Cover the belt drive on one side of a robot's wrist housing, against spatter, knocks and splashed water (IP54).

Datum: the wrist's pivot axis on the housing's milled side face; x toward the elbow, heights off the face. The face has a nose of 40 mm radius about the datum, widens to 92 mm, and ends at x 198. A gasket, 0.8 mm squeezed, lies on it. M4 threads: (24, ±35.5), (88, ±40.5), (190, ±38).

Underneath:

- two pulleys with belt, 48 mm across, at x 0 and 100, up to 19.5 mm high; the rear one's end screw reaches 22.2 mm
- a motor plate, x 73 to 127, 70 mm wide, 4 mm high
- motor leads, x 125 to 170, arching up to 29.1 mm

The torch cable can brush past outside as the forearm turns, so keep it low and smooth. 400 robots a year, one each.

The contents have two heights, so the roof has two levels: 26 mm over the front pulley and 35 mm over the leads, joined by a ramp between x 82 and 112. With a 3.5 mm roof, on sides of 3 mm, that leaves 3 mm above the pulley and about 2.4 mm above the leads.

This shape, with thick screw bosses, suits a sand casting in A356, and 400 a year pays for the pattern. Sides have 1.2° of draft, and the crown is rounded by 5 mm so that the torch cable slides over it. Only the joint face, the screw notches and one relief are milled. The notches cut through the rounded crown, so their edges are broken by 0.3 mm, which is not drawn.

The bosses' faces inside the room have 1.2° too, since square ones would tear the sand. It thickens them toward the roof by 0.4 mm over their 21 mm.

The six screws sit in notches open to the outside. Their holes then lie outside the sealed room, and the seats are 7.2 mm thick and stiff under the heads.

As cast, the two middle bosses would stand only 0.5 mm from the motor plate on each side, and a sand casting can be off by more. They are milled 72 mm apart, 1 mm clear of the plate on each side.

CAD program (build123d, mm):

```python
"""Far cover. The origin lies on the pivot axis, 45 mm below the housing's side face; x points toward the elbow and y out of the face."""

import math
from collections import namedtuple
from build123d import *

ORIGIN = (0, 0)
STOCK = 3
LEAD = 0.5
JIG_POINT = 118  # of the drills in a jig, whose reamers go as deep as they do
PITCH = {2.5: 0.45, 3: 0.5, 4: 0.7, 5: 0.8, 6: 1, 8: 1.25, 10: 1.5, 12: 1.75, 16: 1.5, 20: 1.5, 30: 1.5, 32: 1.5}  # from M16 up they are gland threads
GASKET_SET = 0.8
CLEAR = {2.5: 2.9, 3: 3.4, 4: 4.5, 5: 5.5, 6: 6.6, 8: 9, 10: 11, 12: 13.5}


def polar(r, angle, at=ORIGIN):
    return at[0] + r * math.cos(math.radians(angle)), at[1] + r * math.sin(math.radians(angle))


Flat = namedtuple("Flat", "name side level window stock corner", defaults=(STOCK + 2, 0))
Patch = namedtuple("Patch", "name side level corners stock corner")  # a flat with slanted edges
Seat = namedtuple("Seat", "name side level at d depth rough over fit", defaults=(0, 0, False))
Holes = namedtuple("Holes", "name side level points d depth kind through bore sink over point frame", defaults=("plain", False, None, 0, 0, 140, Location()))


def plain(name, side, level, points, screw, depth, **more):
    return Holes(name, side, level, points, CLEAR[screw], depth, "plain", True, **more)


WRIST_REAR = 198
WRIST_NOSE, WRIST_HALF, WRIST_WAIST, WRIST_SIDE = 40, 46, 92, 45
WRIST_BACK = 186
J5_CENTRES = 100
COVER_FOOT, COVER_LOW, COVER_HIGH, COVER_RAMP, COVER_WALL, COVER_SEAT = WRIST_SIDE + GASKET_SET, 71, 80, (82, 112), 3.5, WRIST_SIDE + 8
COVER_SCREWS = {side: [(x, s * z) for x, z in (front, (88, 40.5), (190, 38)) for s in (1, -1)] for side, front in ((-1, (-11, 33)), (1, (24, 35.5)))}


def cover_notch(x, z, half):
    """The window round a cover's screw, open to the side, and at the rear corners to the rear too."""
    low, high = sorted((z - math.copysign(half, z), z * 1.5))
    return x - half, low, x + half + (12 if x > WRIST_BACK else 0), high


COVER_WORK = {s: [Flat("joint face", "-Y" if s > 0 else "+Y", s * COVER_FOOT, (-WRIST_NOSE - 6, -WRIST_HALF - 6, WRIST_REAR + 8, WRIST_HALF + 6)),
                  *(Flat("screw notch", "+Y" if s > 0 else "-Y", s * COVER_SEAT, cover_notch(x, z, 4), 24, 3) for x, z in COVER_SCREWS[s]),
                  plain("screw holes", "+Y" if s > 0 else "-Y", s * COVER_SEAT, COVER_SCREWS[s], 4, COVER_SEAT - COVER_FOOT)] for s in (-1, 1)}
PLATE_ROOM, BOSS_STEP = 72, COVER_SEAT - 2.5
COVER_WORK[1].append(Flat("motor plate relief", "-Y", BOSS_STEP, (J5_CENTRES - 24, -PLATE_ROOM / 2, J5_CENTRES, PLATE_ROOM / 2), 5, 5))
SKETCH_ON = {"X": Plane.YZ, "Y": Plane.XZ, "Z": Plane.XY}
CUT = Mode.SUBTRACT


def spot(axis, level, at=ORIGIN):
    return Vector({"X": (level, *at), "Y": (at[0], level, at[1]), "Z": (*at, level)}[axis[-1]])


def way(side):
    return spot(side, -1 if side[0] == "-" else 1)


def facing(side, level, at=ORIGIN, x=None):
    """The place on a face whose z points out of that side."""
    return Plane(spot(side, level, at), way(x or ("+Y" if side[-1] == "X" else "+X")), way(side)).location


def outline(*corners):
    """A polygon; a corner's third number is its radius."""
    with BuildSketch() as sketch:
        Polygon(*[c[:2] for c in corners], align=None)
        for x, y, *radius in corners:
            if radius and radius[0]:
                fillet(sketch.vertices().sort_by_distance((x, y, 0))[0], radius[0])
    return sketch.face()


def window(u0, v0, u1, v1, radius=0):
    return outline((u0, v0, radius), (u1, v0, radius), (u1, v1, radius), (u0, v1, radius))


def laid(axis, level, face):
    return Pos(spot(axis, level)) * (SKETCH_ON[axis] * face)


def pad(axis, face, start, end, draft=0, mode=Mode.ADD):
    """Extrudes an outline along an axis; with draft it narrows toward the end."""
    direction, face = spot(axis, math.copysign(1, end - start)), laid(axis, start, face)
    return extrude(face if face.normal_at().dot(direction) > 0 else -face, abs(end - start), taper=draft, mode=mode)


def turned(axis, profile, at=ORIGIN, mode=Mode.ADD):
    """Revolves a section of (radius, level) corners about an axis."""
    place = facing("+" + axis, 0, at)
    revolve(place * (Plane.XZ * outline(*profile)), Axis(place), mode=mode)


def drill_size(holes):
    return {"plain": holes.d, "tap": round(round((holes.d - PITCH.get(holes.d, 0)) * 10 + 0.01) / 10, 2), "ream": holes.d - 0.2}[holes.kind]


def drill_depth(holes):
    """How far the drill's full diameter goes."""
    if holes.kind == "tap":
        return holes.depth + 2.5 * PITCH[holes.d]
    return holes.depth + (0.5 if holes.through else 1 if holes.kind == "ream" else 0)


def cutter(work):
    """The room that one seat or hole takes, below z = 0."""
    if isinstance(work, Seat):
        r, lead = work.d / 2, LEAD * work.fit
        corners = [(0, work.over), (r + lead, work.over), (r + lead, 0), (r, -lead), (r, -work.depth), (0, -work.depth)]
    else:
        r, core, deep = work.d / 2, drill_size(work) / 2, drill_depth(work)
        full = work.depth + 2 * PITCH[work.d] * work.through if work.kind == "tap" else deep if work.through or work.point == JIG_POINT else work.depth
        mouth = [(work.bore[0] / 2, work.over), (work.bore[0] / 2, -work.bore[1]), (r, -work.bore[1])] if work.bore else [(work.sink / 2, 0), (r, r - work.sink / 2)] if work.sink else [(r, work.over)]
        corners = [(0, work.over), *mouth, (r, -full), (core, -full), (core, -deep), (0, -deep - core / math.tan(math.radians(work.point / 2)))]
    with BuildPart() as room:
        turned("Z", list(dict.fromkeys(corners)))
    return room.part


def removed(work):
    """What one feature takes away, in place."""
    if isinstance(work, (Flat, Patch)):
        face = window(*work.window, work.corner) if isinstance(work, Flat) else outline(*((*at, work.corner) for at in work.corners))
        return [pad(work.side[1], face, work.level, work.level + work.stock * (1 if work.side[0] == "+" else -1), mode=Mode.PRIVATE)]
    tool = cutter(work)
    if isinstance(work, Seat):
        return [facing(work.side, work.level, work.at) * tool]
    return [work.frame * facing(work.side, work.level, at) * tool for at in work.points]


def machine(features):
    """Faces first, then bores, then holes."""
    for kind in (Flat, Patch, Seat, Holes):
        if rooms := [room for work in features if isinstance(work, kind) for room in removed(work)]:
            add(rooms, mode=CUT)


def wrist_outline(inset=0, rear=WRIST_REAR):
    r, half = WRIST_NOSE - inset, WRIST_HALF - inset
    with BuildSketch() as sketch:
        with BuildLine():
            nose = ThreePointArc(polar(r, 93.75), (-r, 0), polar(r, -93.75))
            Polyline(nose @ 1, (WRIST_WAIST, -half), (rear - inset, -half), (rear - inset, half), (WRIST_WAIST, half), nose @ 0)
        make_face()
        fillet(sketch.vertices().filter_by(lambda v: abs(v.X - WRIST_WAIST) < 1e-4), 300)
        fillet(sketch.vertices().group_by(Axis.X)[-1], 14 - inset + rear - WRIST_REAR)
    return sketch.face()


def cover_form(side, wall):
    """A belt cover's outside, or with a wall its inside."""
    foot, low, high, (ramp0, ramp1) = WRIST_SIDE - 2 - bool(wall), COVER_LOW - wall, COVER_HIGH - wall, COVER_RAMP
    with BuildPart() as form:
        pad("Y", wrist_outline(wall * 0.85), side * foot, side * (high + 2), 1.2)
        profile = [(-50, high + 5), (-50, low), (ramp0, low, 12), (ramp1, high, 12), (176 - wall / 2, high, 12), (WRIST_REAR + 12 - wall, high - 20), (WRIST_REAR + 12, high + 5)]
        pad("Z", outline(*((x, side * y, *r) for x, y, *r in profile)), -60, 60, mode=CUT)
        crown = form.faces().filter_by(lambda f: f.normal_at().Y * side > 0.5)
        sides = form.faces().filter_by(lambda f: abs(f.normal_at().Y) < 0.1)
        fillet([e for e in crown.edges() if any(e.is_same(k) for k in sides.edges())], 2 if wall else 5)
    return form.part


def cover_rooms(side):
    with BuildPart() as room:
        add(cover_form(side, COVER_WALL))
        for x, z in COVER_SCREWS[side]:  # the bosses thicken toward the roof, so that they draw from the sand
            pad("Y", window(*cover_notch(x, z, 4.8), 4.7), side * 40, side * COVER_SEAT, -1.2, CUT)
            pad("Y", window(*cover_notch(x, z, 7), 5), side * BOSS_STEP, side * (COVER_HIGH + 3), -1.2, CUT)
    return room.part


side = 1

with BuildPart() as cover:
    add(cover_form(side, 0))
    add(cover_rooms(side), mode=CUT)
    machine(COVER_WORK[side])

result = cover.part
```
